A motor charges a breaker's closing spring. Its gear wheel runs loose on the camshaft, and a pawl on the wheel pushes a part that is keyed to the shaft. Design that part.

- Shaft: 20 mm, with a 6 mm key, 8 mm long, standing 2.5 mm proud. Along the shaft there are 8.2 mm between a sleeve and the wheel.
- Pawl: 7 mm wide, sprung inward, its nose reaching in to 19.1 mm from the axis. It pushes clockwise, seen from the front, at 150° clockwise from the key. Its pivot end leaves a radius of 26 mm free.
- Up to 40 N m at 8 rpm.
- By hand or by the spring, the shaft may run ahead of the wheel; the pawl must let it.
- A fixed collar lifts the pawl while the wheel passes 185° to 197°. The shaft must always be just past dead centre then.
- Ready again within 10 s; 10,000 charges; 600 a year.

The fixed collar lifts the pawl at one angle of the wheel, so wheel and shaft must always couple in the same relative position. That is why this ratchet has a single tooth. With several, the pawl could catch an earlier one and be lifted with the spring half charged. The price is that the wheel may first have to catch up, but a full turn at 8 rpm takes only 7.5 s.

The tooth stands 3.5 mm above a 38 mm disc. Its driving face is radial and takes 40 N m / 20.8 mm = 1.9 kN. Its back slopes down, so that a shaft running ahead raises the pawl gently.

The disc is 8 mm thick, which covers the pawl's width and the whole key. The keyway's side sees 40 N m / 11.2 mm / (8 × 2.5 mm²) = 180 MPa, so the part is hardened 42CrMo4. Its flat outline is laser cut from plate. Plate varies by more than the 0.2 mm of play along the shaft, so the faces are ground to 8 mm; bore and keyway are finished to fit shaft and key.

The model, in CadQuery:

```python
"""Motor ratchet. With its one tooth, the pawl meets its lifter at the same turn of the camshaft every time."""

from math import cos, hypot, radians, sin
import cadquery as cq


def polar(centre, radius, angle):
    return (centre[0] + radius * cos(radians(angle)), centre[1] + radius * sin(radians(angle)))


ZERO = (0, 0)
EDGE = 0.5
SHAFT_D = 20
KEY = 6
KEYWAY = SHAFT_D / 2 + 2.8
RATCHET_ROOT = 19
RATCHET_TIP = 22.5
RATCHET_T = 8
MOTOR_PAWL = 30


def keyed():
    """The camshaft's bore with its DIN 6885 keyway, which points to -x; the front is +z."""
    keyway = (
        cq.Workplane("XY")
        .center(-KEYWAY / 2, 0)
        .rect(KEYWAY, KEY)
        .extrude(RATCHET_T)
        .edges("|Z")
        .fillet(EDGE)
    )
    return cq.Workplane("XY").circle(SHAFT_D / 2).extrude(RATCHET_T).union(keyway)


tooth = (
    cq.Workplane("XY")
    .polyline([ZERO, *[polar(ZERO, r, MOTOR_PAWL - a) for r, a in ((RATCHET_TIP, 0), (RATCHET_TIP, 12), (RATCHET_ROOT - 1, 50))]])
    .close()
    .extrude(RATCHET_T)
)

wheel = cq.Workplane("XY").circle(RATCHET_ROOT).extrude(RATCHET_T).union(tooth)

# The upright edges in the hollow corners, where the tooth meets the root circle
wheel = (
    wheel.edges("|Z")
    .filter(lambda e: hypot(e.Center().x, e.Center().y) < RATCHET_ROOT + 1)
    .fillet(EDGE)
)

result = wheel.cut(keyed())
```
